The circulating fan in our cooler must come out toward the cabinet with its impeller still on, because nobody can reach behind the wall it sits on. Design the part between fan and wall.

From the fan's axis: the wall offers four M4 posts at x ±80, y ±80, their tops level with a 5 mm foam lining that is cut out behind the motor. The motor's flange is 72 mm across and has four M4 threads on a 58 mm circle, at 45°, open only from the back. The impeller is 190 mm in diameter and hides everything beneath it. A side wall stands 111 mm from the axis.

The fan weighs 1.1 kg, turns at 3900 rpm with up to 0.3 N·m, and runs in cabinet air. 500 units a year.

The motor's screws enter from behind and the wall's from in front, so a plate between them separates the two jobs. The fan is screwed to it on the bench, and the plate then goes onto the posts.

The posts' screws lie 113 mm from the axis. With heads of 8 mm they begin at 109 mm, which leaves 14 mm outside the impeller's edge for a screwdriver.

The plate is 176 mm square, so it has 8 mm beyond the centres of the outer holes and stays 23 mm off the side wall. Both flanks are cut in by arcs, to a waist of 100 mm, which still backs the whole 72 mm motor flange. All eight holes are 4.5 mm for M4. Corners are rounded to 6 mm.

I cut it by laser from 2 mm galvanised sheet. It has no bends or welds, and inside the cabinet's air the zinc is protection enough, so it is only tumbled to take off the burrs.

The part in OpenSCAD (millimetres):

```openscad
// Fan carrier. The inner fan comes out on it from the cabinet's side; its screws stand clear of the impeller

$fn = 192;

CLEARANCE_4 = 4.5;
FAN_SCREWS = 58;
// under the inner fan
CARRIER_W = 176;
CARRIER_T = 2;
CARRIER_WAIST = 100;
CARRIER_POSTS = [160, 160];
SIDES = [-1, 1];
CORNER_R = 6;
eps = 0.01;

module circles(places, d) {
    for (p = places)
        translate(p) circle(d = d);
}

function fan_holes(x, z) =
    [for (a = [45 : 90 : 315]) [x + FAN_SCREWS / 2 * cos(a), z + FAN_SCREWS / 2 * sin(a)]];

function corners(x, z, size) =
    [for (a = SIDES, b = SIDES) [x + a * size[0] / 2, z + b * size[1] / 2]];

module outline() {
    offset(r = CORNER_R) offset(delta = -CORNER_R)
        difference() {
            square(CARRIER_W, center = true);
            for (s = SIDES)
                translate([s * CARRIER_WAIST, 0]) circle(d = CARRIER_WAIST);
        }
}

module carrier() {
    difference() {
        linear_extrude(CARRIER_T) outline();
        translate([0, 0, -eps])
            linear_extrude(CARRIER_T + 2 * eps)
                circles(concat(corners(0, 0, CARRIER_POSTS), fan_holes(0, 0)), CLEARANCE_4);
    }
}

carrier();
```
